Under the quadcopter's hub goes a part that closes it and locates the removable cell. Datum: hub centre, x aft, y right, z up.

- Hub rim 46 x 33 at z 12, ends scooped for ducts; pilots for 1.4 mm screws at (±20.2, ±13.7). Side slots at x 6.9 have sills at z 18.6, y ±16.4.
- Cell 35 x 18, x -27.5 to 7.5, top at z 11. A PET sheet, 27 x 18 and 0.1 thick, is glued on the lid's top at x -20 to 7 and insulates the cell from the board.
- Cell header 7.6 x 4.4 comes down through at x 13. Fingers need both sides of its plug.
- Switch lever 2 x 2 with 2 mm travel along x, at (-7.4, 12.5).
- The cell's door has a strap with a 6.4 mm wide opening and its bar above z 12.1, x -30.1 to -28.9. At the rear, a 5.4 mm latch hooks over an edge at x 19.5, pulling down up to 10 N.

The board above needs air. 100,000 a year.

Finger room at the plug rules out a deep cell box, so this is a flat lid, 1 mm thick, in the hub's outline. ABS, injection moulded, keeps it flat and gives the hooks some spring.

Two side tabs hook 0.45 mm over the hub's sills and hold the lid while its screws are driven. All four corners are screwed: the front pair backs the door's strap, the rear pair the 10 N latch pull.

At the front the plate runs on as a roof over the cell's end, with a 6 mm tongue for the strap. A slot at the rear offers the edge at x 19.5 to the latch. Short ribs, 2.5 mm deep, stand beside the cell with 0.4 mm of play, and one more keeps it off the header. Two 11 x 15 windows, covered by the insulating sheet, lighten the plate, and three slots beside the door let air to the board. The lever has an opening of its own. The header's runs into the latch's slot, and the bar left behind them for the latch is 1.7 mm wide at its narrowest.

The model, in build123d:

```python
"""Cell holder. A flat lid under the hub: with the door off, cell and plug stand free of it on all sides."""

import math
from build123d import *

LONG_ARM = 47.5
WALL, DRAFT = 1, 1                      # mouldings
CLEAR_D = 1.6
HUB_LONG = 46
HUB_WIDE = 33
HUB_R = 2.5
HUB_RIM = 12
HUB_WALL = 1.3
HUB_SCOOP = 26.3                        # the hub's ends follow the ducts at this radius
BOSS_D = 3.2
HOLDER_SCREWS = [(i * 20.2, j * 13.7) for i in (-1, 1) for j in (-1, 1)]   # the front pair backs the door's strap, the rear pair its latch
HOOK_X, HOOK_W, HOOK_Z, HOOK_HIGH, HOOK_CATCH = 6.9, 3.2, 18.6, 1.8, 0.45
HOOK_PLAY = 0.25                        # between a hook and its sill
TAB_W, TAB_T, TAB_FROM = 7.4, 1.2, 5
JACK_X = 13
JACK_WIDE = 4.4
JACK_HIGH = 7.6
SWITCH_AT = (-7.4, 12.5)
LEVER_W = 2
LEVER_TRAVEL = 2
CELL_LONG, CELL_WIDE, CELL_T, CELL_PLAY = 35, 18, 7.5, 0.4   # the pack: a pouch of 33 and its taped protection board
CELL_FRONT = -27.5                      # this balances the aircraft on its rotor cross, and leaves fingers room round the plug
FENCE_LONG, FENCE_T, FENCE_HIGH, STOP_W = 5, 1, 2.5, 10   # ribs beside the cell, and between it and the header
HOLDER_WINDOWS, HOLDER_WINDOW = (-13, 0), (11, 15)
HOLDER_VENTS, HOLDER_VENT = [(-10, -12.8), (-0.5, -12.8), (0.5, 12.8)], (7.5, 3)   # air for the board, beside the door
SCREW_PAD = 0.4
DOOR_WALL, DOOR_REAR = 0.8, 17.9
PAD_T = 3
PAD_SQUEEZE = 0.8
TONGUE_W = 6
STRAP_T = 1.2
LATCH_W = 5.4
LATCH_T = 1.4
LATCH_CATCH = 0.8
DOOR_TOP = HUB_RIM - WALL               # the holder's underside
CELL_Z, CELL_REAR, BAY_HALF = DOOR_TOP - CELL_T, CELL_FRONT + CELL_LONG, CELL_WIDE / 2 + CELL_PLAY
DOOR_FLOOR = CELL_Z - PAD_T + PAD_SQUEEZE
LEAN = math.tan(math.radians(DRAFT))


def frustum(x0, x1, y0, y1, z0, z1, lean=LEAN):
    """A block with draft: x0 to x1 by y0 to y1 at z0, and narrower by lean towards z1."""
    high, up = abs(z1 - z0), z1 > z0
    d, at = lean * high, Plane((x0, y1 if up else y0, z0), x_dir=(1, 0, 0), z_dir=(0, -1 if up else 1, 0))
    return Solid.make_wedge(x1 - x0, high, y1 - y0, d, d, x1 - x0 - d, y1 - y0 - d, at)


def pin(x, y, d, z0, z1, lean=LEAN):
    """A round pin with draft: d across at z0, and narrower by lean towards z1."""
    high, at = abs(z1 - z0), Plane((x, y, z0), x_dir=(1, 1, 0), z_dir=(0, 0, z1 - z0))
    return Solid.make_cone(d / 2, d / 2 - lean * high, high, at) if lean else Solid.make_cylinder(d / 2, high, at)


def both_sides(shape):
    return [shape, shape.mirror(Plane.XZ)]


def hub_block(inset, z0, z1):
    """The hub's drafted outline between two heights, inset from its outside."""
    at = lambda z: inset + LEAN * (z - HUB_RIM)
    with BuildPart() as block:
        with BuildSketch(Plane.XY.offset(z0)):
            RectangleRounded(HUB_LONG - 2 * at(z0), HUB_WIDE - 2 * at(z0), HUB_R - at(z0))
        extrude(amount=z1 - z0, taper=DRAFT)
        add([pin(s * LONG_ARM, 0, 2 * (HUB_SCOOP + at(z1 + 1)), z1 + 1, z0 - 1) for s in (-1, 1)], mode=Mode.SUBTRACT)
    return block.part


SILL = HUB_WIDE / 2 - LEAN * (HOOK_Z - HUB_RIM)
DOOR_FRONT = CELL_FRONT - CELL_PLAY
FLARE = LEAN * (HUB_RIM - DOOR_FLOOR)                       # the door is this much wider all round where it meets the holder
STRAP_X = DOOR_FRONT - DOOR_WALL - FLARE - 0.05
LATCH_X = DOOR_REAR + LATCH_T + FLARE + 0.05                # the holder's edge that the latch catches on


def hook_windows():
    """Room for the blades of the lower mould half that form the undersides of the hooks."""
    half = HOOK_W / 2 + 0.1
    return both_sides(frustum(HOOK_X - half, HOOK_X + half, SILL - HOOK_CATCH - 0.2, HUB_WIDE / 2 + 0.25, HOOK_Z + HOOK_PLAY, 0, -0.6 * LEAN))


inner, x0, x1, low = HUB_WIDE / 2 + 0.15, HOOK_X - TAB_W / 2, HOOK_X + TAB_W / 2, DOOR_TOP - FENCE_HIGH
with BuildPart() as tab:            # a rocker: pressing its lower end lifts the hook out of the frame's slot
    add(frustum(x0, x1, inner, inner + TAB_T, DOOR_TOP, HOOK_Z + HOOK_HIGH, 0.6 * LEAN))
    add(frustum(x0, x1, inner, inner + TAB_T, DOOR_TOP, TAB_FROM, 0.6 * LEAN))
    add(frustum(x0, x1, inner - 1, inner + TAB_T, DOOR_TOP, HUB_RIM, 0.6 * LEAN))
    with BuildSketch(Plane.YZ.offset(HOOK_X)):
        Polygon((SILL - HOOK_CATCH, HOOK_Z + HOOK_PLAY), (inner + 0.5, HOOK_Z + HOOK_PLAY), (inner + 0.5, HOOK_Z + HOOK_HIGH), (inner + 0.1, HOOK_Z + HOOK_HIGH),
                (SILL - HOOK_CATCH, HOOK_Z + HOOK_PLAY + 0.4), align=None)
    extrude(amount=HOOK_W / 2, both=True)
with BuildPart() as part:
    add(hub_block(0, DOOR_TOP, HUB_RIM))
    with BuildSketch(Plane.XY.offset(DOOR_TOP)):        # the roof over the door's front end, and the tongue
        with Locations((STRAP_X + 0.4, 0)):
            RectangleRounded(12, 2 * (BAY_HALF + DOOR_WALL), 1, align=(Align.MIN, Align.CENTER))
        with Locations((STRAP_X - STRAP_T, 0)):
            RectangleRounded(6, TONGUE_W, 0.8, align=(Align.MIN, Align.CENTER))
    extrude(amount=WALL)
    add(both_sides(tab.part))
    add([pin(x - BOSS_D / 2 - 0.9, math.copysign(HUB_WIDE / 2 - HUB_WALL - 0.8, y), 1.4, HUB_RIM, HUB_RIM + 1.5, 0.1) for x, y in HOLDER_SCREWS[2:]])   # pilots inside the hub's rim, ahead of its rear bosses
    add([pin(x, y, BOSS_D, DOOR_TOP, DOOR_TOP - SCREW_PAD, 0.2) for x, y in HOLDER_SCREWS])
    add(both_sides(frustum(-FENCE_LONG / 2, FENCE_LONG / 2, BAY_HALF, BAY_HALF + FENCE_T, DOOR_TOP, low)))
    add(frustum(CELL_REAR + CELL_PLAY, CELL_REAR + CELL_PLAY + FENCE_T, -STOP_W / 2, STOP_W / 2, DOOR_TOP, low))
    chamfer(part.faces().filter_by(Axis.Z).filter_by_position(Axis.Z, low - 0.01, low + 0.01).edges(), 0.25)
    add(hook_windows(), mode=Mode.SUBTRACT)
    with BuildSketch(Plane.XY.offset(DOOR_TOP - SCREW_PAD)):
        with Locations(*[(x, 0) for x in HOLDER_WINDOWS]):
            RectangleRounded(*HOLDER_WINDOW, 2)
        with Locations(*HOLDER_VENTS):
            SlotOverall(*HOLDER_VENT)
        with Locations((JACK_X + 0.5, 0)):
            Rectangle(JACK_HIGH + 1.4, JACK_WIDE + 0.5)
        with Locations((LATCH_X, 0)):
            RectangleRounded(LATCH_T + LATCH_CATCH + 0.4, LATCH_W + 0.6, 0.3, align=(Align.MAX, Align.CENTER))
        with Locations(SWITCH_AT):
            RectangleRounded(LEVER_W + LEVER_TRAVEL + 0.8, LEVER_W + 0.6, 0.4)
        with Locations(*HOLDER_SCREWS):
            Circle(CLEAR_D / 2)
    extrude(amount=WALL + SCREW_PAD, mode=Mode.SUBTRACT)

result = part.part
```
